This chassis carries everything in a sumo robot and should weigh 280 to 330 g, carried low within 100 x 100 mm. From the middle of the axle, two 15 mm motor cans with flats 12 mm apart lie along it to 31.4 mm each side, under a saddle with eight M3 screws at 10.2 mm fore and aft, 13.5 mm apart. Wheels of 26.5 mm diameter start 25 mm out. A 14 mm blade slopes at 23°, its edge 78.3 mm ahead and 9.6 mm below; on the floor the chassis leans 2.7° forward, until this edge touches. A shield above slopes at 50°. Five 17.5 x 12.5 x 11.5 mm sensors look ahead, 35° outward and sideways, the front three raised 3.5°; two look down 65.3 mm ahead, 40.8 mm out. A taped battery, 14 x 58 mm, lies under a board with two M3 screws 36.5 mm ahead, 73 mm apart. Opponents push the blade with 10 N and knock the shield's upper corners with 50 N; 300 a year.

The part has to be heavy, low and accurate at many seats, so I mill it from mild steel bar. Aluminium would weigh a third as much and cost grip. At 300 a year milling needs no mould, and the seats and threads would need cutting anyway.

The motor seat is 15.2 mm wide and leaves 3.2 mm of steel below the cans. The rear wall stands 14.2 mm ahead of the axle, which clears the tyres by 0.95 mm, and by 0.7 mm at the rounded corners where it meets the tail. Wells go down to a 1.2 mm floor to bring the mass into range; their corners have a 3.2 mm radius for a 6 mm cutter. The battery pocket leaves 0.3 mm round the tape and has a lead-in.

A 0.3 mm ledge across the ramp takes the blade's push. The shield's foot stands in a groove behind the ramp's lip. The saddle's threads are 6 mm deep, with 1.1 mm of steel between them and the motor seat.

The model, in CadQuery:

```python
"""Body. x runs forward and y to the left from the middle of the axle; z runs up from the flat underside, 9.2 below the axle."""

from math import cos, radians, sin, tan
import cadquery as cq

CAN_D = 15
CAN_FLATS = 12
AXLE_Z = 9.2
SENSOR_W, SENSOR_DEEP, SENSOR_H = 17.5, 12.5, 11.5
SENSOR_PLAY = 0.2
BODY_W, BODY_H, REAR_X = 98, 23.5, 14.2
REAR_CHAMFER = 1.2
CREST_X, SLOPE = 47, 50
GROOVE_X, GROOVE_Z = 59.6, 4
RAMP, RAMP_FOOT_X, NOSE_X = 23, 77.3, 76.3
LEDGE_H = 0.3  # the blade's back lies against it
TAIL_W, TAIL_H, TAIL_X = 48.6, 10, -13.4
SKID_X, SKID_H = -16.4, 1.5
SEAT_W, SEAT_Z = CAN_D + 0.2, AXLE_Z - CAN_FLATS / 2
CORNER_R = 3.2  # pocket corners, for a 6 mm end mill
SHELF_Z, DECK_Z = 12, 9.5
FLOOR_Z = 1.2
NOTCH_X, LUG_W = 16.1, 4.5
NOTCH_END_X = NOTCH_X + SENSOR_W + 2 * SENSOR_PLAY
BAY_Y, BAY_END_X, DIAGONAL = 31.5, 57.5, 35
RIB_X, RIB_T, RIB_Y, RIB_Z = 41, 3.5, SENSOR_W / 2 + SENSOR_PLAY, DECK_Z + SENSOR_H
MIDDLE_X, DIAGONAL_OUT = 48.8, 5.9  # where the three front sensors' faces stand
SENSOR_RISE, MIDDLE_SEAT_L, DIAGONAL_SEAT_L = 3.5, 10.5, 24  # their seats rise by more than the chassis leans
WALL_T, SENSOR_OVERHANG = 1.2, 3.5
SIDE_WELL_X, SIDE_WELL_L, SIDE_WELL_Y = 17.5, 15.8, 46.5
LINE_X, LINE_Y, LINE_SLOT_L, LINE_SLOT_W = 65.3, 40.8, 7, 9.6
LINE_EYE_D, LINE_Z, WIRE_WAY_W = 6, 1.7, 6.6
SCREW_D = 3
SCREW_L = 10
TAP_DRILL_D, TAP_SPARE, DRILL_SPARE, DRILL_POINT = 2.5, 1, 1.5, 140
CLAMP_X, CLAMP_PITCH = 10.2, 13.5
CLAMP_SCREWS = [(x, k * CLAMP_PITCH) for x in (-CLAMP_X, CLAMP_X) for k in (-1.5, -0.5, 0.5, 1.5)]
EAR_Z = 15
BLADE_W = 14
BLADE_OVERHANG = 1.1
SHIELD_T = 0.7
SHIELD_DROP = 24
BOARD_X = 24.5
BOARD_T = 1.6
BOARD_HOLE_X = 12
BOARD_HOLE_Y = 36.5
SPACER_H = 2
BOARD_SCREWS = [(BOARD_X + BOARD_HOLE_X, side * BOARD_HOLE_Y) for side in (-1, 1)]
CELL_T = 12
CELL_L = 56
CELL_X = 22.7
CELL_PLAY = 1.3
CELL_LEAD_IN = 0.5
CELL_REAR = CELL_X - CELL_T / 2


def way(angle):
    """Unit vector in a plane, at an angle from its first axis."""
    return cq.Vector(cos(radians(angle)), sin(radians(angle)))


def slope_z(x):
    return BODY_H - (x - CREST_X) * tan(radians(SLOPE))


def ramp_z(x):
    return (RAMP_FOOT_X - x) * tan(radians(RAMP))


def incline(x, z, angle, down):
    """A plane on a slope through (x, z), its origin so far down it; its y runs uphill."""
    a = way(angle)
    return cq.Plane(origin=(x + down * a.x, 0, z - down * a.y), xDir=(0, 1, 0), normal=(a.y, 0, a.x))


BLADE_SEAT = incline(RAMP_FOOT_X, 0, RAMP, BLADE_OVERHANG)
SHIELD_SEAT = incline(CREST_X, BODY_H, SLOPE, SHIELD_DROP)
GROOVE_END = SHIELD_SEAT.toWorldCoords((0, 0, SHIELD_T)).x
AIM, INWARD = way(DIAGONAL), way(DIAGONAL - 90)
WALL_START = cq.Vector(NOTCH_END_X, BAY_Y)
DIAGONAL_FACE = WALL_START + AIM * DIAGONAL_OUT + INWARD * (SENSOR_W / 2 + SENSOR_PLAY)
FRONT_SEATS = [
    (DIAGONAL_FACE.x, -DIAGONAL_FACE.y, -DIAGONAL, DIAGONAL_SEAT_L),
    (MIDDLE_X, 0, 0, MIDDLE_SEAT_L),
    (DIAGONAL_FACE.x, DIAGONAL_FACE.y, DIAGONAL, DIAGONAL_SEAT_L),
]


def meets_x(point, direction, x):
    return (point + direction * ((x - point.x) / direction.x)).toTuple()[:2]


def mirrored(half):
    """A closed outline from its left half."""
    return [(x, -y) for x, y in reversed(half)] + half


def rounded(points, radius, corners=None):
    """A polygon with all its corners, or the listed ones, rounded."""
    face = cq.Face.makeFromWires(cq.Wire.makePolygon([cq.Vector(*p) for p in points], close=True))
    picked = [min(face.Vertices(), key=lambda v: (v.Center() - cq.Vector(*p)).Length) for p in corners or points]
    return cq.Sketch().face(face.fillet2D(radius, picked).outerWire())


def plan_outline():
    """The body from above."""
    half = [(SKID_X, TAIL_W / 2), (REAR_X, TAIL_W / 2), (REAR_X, BODY_W / 2 - REAR_CHAMFER),
            (REAR_X + REAR_CHAMFER, BODY_W / 2), (NOSE_X, BODY_W / 2)]
    return rounded(mirrored(half), CORNER_R, mirrored(half[:2]))


def shelf_outline():
    """Seats of the side sensors, open to the rear between two lugs."""
    lug_y, out_y = BODY_W / 2 - LUG_W, BODY_W / 2 + SENSOR_DEEP
    return mirrored([(0, lug_y), (NOTCH_X, lug_y), (NOTCH_X, out_y), (NOTCH_END_X, out_y)])


def bay_outline(ribs):
    """The bay of the three front sensors, above its two ribs or between them."""
    corner = meets_x(WALL_START, AIM, BAY_END_X)
    half = [meets_x(WALL_START, AIM, NOTCH_X + CORNER_R), corner]
    rib = [(BAY_END_X, RIB_Y + RIB_T), (RIB_X, RIB_Y + RIB_T), (RIB_X, RIB_Y), (BAY_END_X, RIB_Y)] if ribs else []
    return rounded(mirrored(half + rib), CORNER_R, mirrored([corner] + rib[::3]))


def well_outlines():
    """Pockets down to the floor, by name; those named left have a twin on the right.
    They hold the leads' slack and keep the robot under its class's 500 g; the sensors sit on the webs between them"""
    cell_end, cell_y = CELL_REAR + CELL_T + CELL_PLAY, CELL_L / 2 + CELL_PLAY
    seat_rear, seat_front = MIDDLE_X - SENSOR_DEEP + SENSOR_OVERHANG, MIDDLE_X - SENSOR_OVERHANG
    wall_rear = WALL_START + AIM * (DIAGONAL_OUT - SENSOR_DEEP + SENSOR_OVERHANG)
    wall_front = WALL_START + AIM * (DIAGONAL_OUT - SENSOR_OVERHANG)
    side_end = SIDE_WELL_X + SIDE_WELL_L
    wells = {
        "battery pocket": mirrored([(CELL_REAR - CELL_PLAY, cell_y), (cell_end, cell_y)]),
        "cable well": mirrored([meets_x(wall_rear, INWARD, cell_end + WALL_T), meets_x(wall_rear, INWARD, seat_rear)]),
        "middle well": mirrored([(seat_front, RIB_Y), (BAY_END_X, RIB_Y)]),
        "left side well": [(SIDE_WELL_X, cell_y + WALL_T), (side_end, cell_y + WALL_T), (side_end, SIDE_WELL_Y), (SIDE_WELL_X, SIDE_WELL_Y)],
        "left front well": [(seat_front, RIB_Y + RIB_T), (BAY_END_X, RIB_Y + RIB_T), meets_x(WALL_START, AIM, BAY_END_X),
                            (wall_front.x, wall_front.y), meets_x(wall_front, INWARD, seat_front)],
    }
    return {name: rounded(points, CORNER_R) for name, points in wells.items()}


def raised(outline, z):
    """An outline extruded upward from a level."""
    return cq.Workplane("XY", origin=(0, 0, z)).placeSketch(outline).extrude(BODY_H)


def line_slot(y, z):
    """The slot of a line sensor, upward from a level."""
    return (
        cq.Workplane("XY", origin=(LINE_X, y, z))
        .rect(LINE_SLOT_L, LINE_SLOT_W)
        .extrude(BODY_H)
        .edges("|Z")
        .fillet(CORNER_R)
    )


def line_recess():
    """The left line sensor's recess, with the way for its wires under the shield."""
    way_x = (LINE_X + BAY_END_X - WIRE_WAY_W / 2) / 2
    wire_way = (
        cq.Workplane("XY", origin=(way_x, LINE_Y, LINE_Z))
        .slot2D(2 * (LINE_X - way_x) + WIRE_WAY_W, WIRE_WAY_W)
        .extrude(BODY_H)
    )
    return line_slot(LINE_Y, LINE_Z).union(wire_way)


TAPPED = [(x, y, TAIL_H, SCREW_L - (EAR_Z - TAIL_H) + TAP_SPARE) for x, y in CLAMP_SCREWS]
TAPPED += [(x, y, BODY_H, round(SCREW_L - BOARD_T - SPACER_H + TAP_SPARE, 1)) for x, y in BOARD_SCREWS]

ledge_foot, ledge_top = (BLADE_SEAT.toWorldCoords((0, BLADE_W, h)) for h in (0, LEDGE_H))
lip_z = ramp_z(GROOVE_END) + LEDGE_H / cos(radians(RAMP))

body = (
    cq.Workplane("XZ")
    .polyline([
        (SKID_X, 0), (NOSE_X, 0), (NOSE_X, ramp_z(NOSE_X)), (ledge_foot.x, ledge_foot.z), (ledge_top.x, ledge_top.z),
        (GROOVE_END, lip_z), (GROOVE_END, GROOVE_Z),
        (GROOVE_X, GROOVE_Z), (GROOVE_X, slope_z(GROOVE_X)), (CREST_X, BODY_H), (REAR_X, BODY_H), (REAR_X, TAIL_H),
        (SEAT_W / 2, TAIL_H), (SEAT_W / 2, SEAT_Z), (-SEAT_W / 2, SEAT_Z), (-SEAT_W / 2, TAIL_H), (TAIL_X, TAIL_H),
        (TAIL_X, SKID_H), (SKID_X, SKID_H),
    ])
    .close()
    .extrude(BODY_W / 2, both=True)
    .intersect(raised(plan_outline(), 0))
)

# sensor shelves, bay and line sensors
recess = line_recess()
body = (
    body
    .cut(cq.Workplane("XY", origin=(0, 0, SHELF_Z)).polyline(shelf_outline()).close().extrude(BODY_H))
    .cut(raised(bay_outline(False), RIB_Z))
    .cut(raised(bay_outline(True), DECK_Z))
    .cut(line_slot(0, 0))  # the open slot for a third line sensor
    .cut(recess)
    .cut(recess.mirror("XZ"))
)

for name, outline in well_outlines().items():
    well = raised(outline, FLOOR_Z)
    body = body.cut(well)
    if name.startswith("left"):
        body = body.cut(well.mirror("XZ"))

for x, y, aim, length in FRONT_SEATS:
    seat = (
        cq.Workplane("XY")
        .box(length, SENSOR_W + 2 * SENSOR_PLAY, 2, centered=(False, True, False))
        .translate((-length, 0, 0))
        .rotate((0, 0, 0), (0, 1, 0), -SENSOR_RISE)
        .rotate((0, 0, 0), (0, 0, 1), aim)
        .translate((x, y, DECK_Z))
    )
    body = body.cut(seat)

# lead-in around the battery pocket
lead_in = (
    cq.Workplane("XY", origin=(CELL_X, 0, SHELF_Z - CELL_LEAD_IN))
    .rect(CELL_T + 2 * (CELL_PLAY + CELL_LEAD_IN), CELL_L + 2 * (CELL_PLAY + CELL_LEAD_IN))
    .extrude(4 * CELL_LEAD_IN)
    .edges("|Z")
    .fillet(CORNER_R + CELL_LEAD_IN)
    .faces("<Z")
    .edges()
    .chamfer(CELL_LEAD_IN)
)
body = body.cut(lead_in)

eyes = cq.Workplane("XY").pushPoints([(LINE_X, LINE_Y), (LINE_X, -LINE_Y)]).circle(LINE_EYE_D / 2).extrude(BODY_H)
body = body.cut(eyes)

point = TAP_DRILL_D / 2 / tan(radians(DRILL_POINT / 2))
for x, y, z, depth in TAPPED:
    tapped_hole = (
        cq.Workplane("XZ")
        .polyline([
            (0, 0), (SCREW_D / 2, 0), (SCREW_D / 2, -depth), (TAP_DRILL_D / 2, -depth),
            (TAP_DRILL_D / 2, -depth - DRILL_SPARE), (0, -depth - DRILL_SPARE - point),
        ])
        .close()
        .revolve(360, (0, 0, 0), (0, 1, 0))
        .translate((x, y, z))
    )
    body = body.cut(tapped_hole)

result = body
```
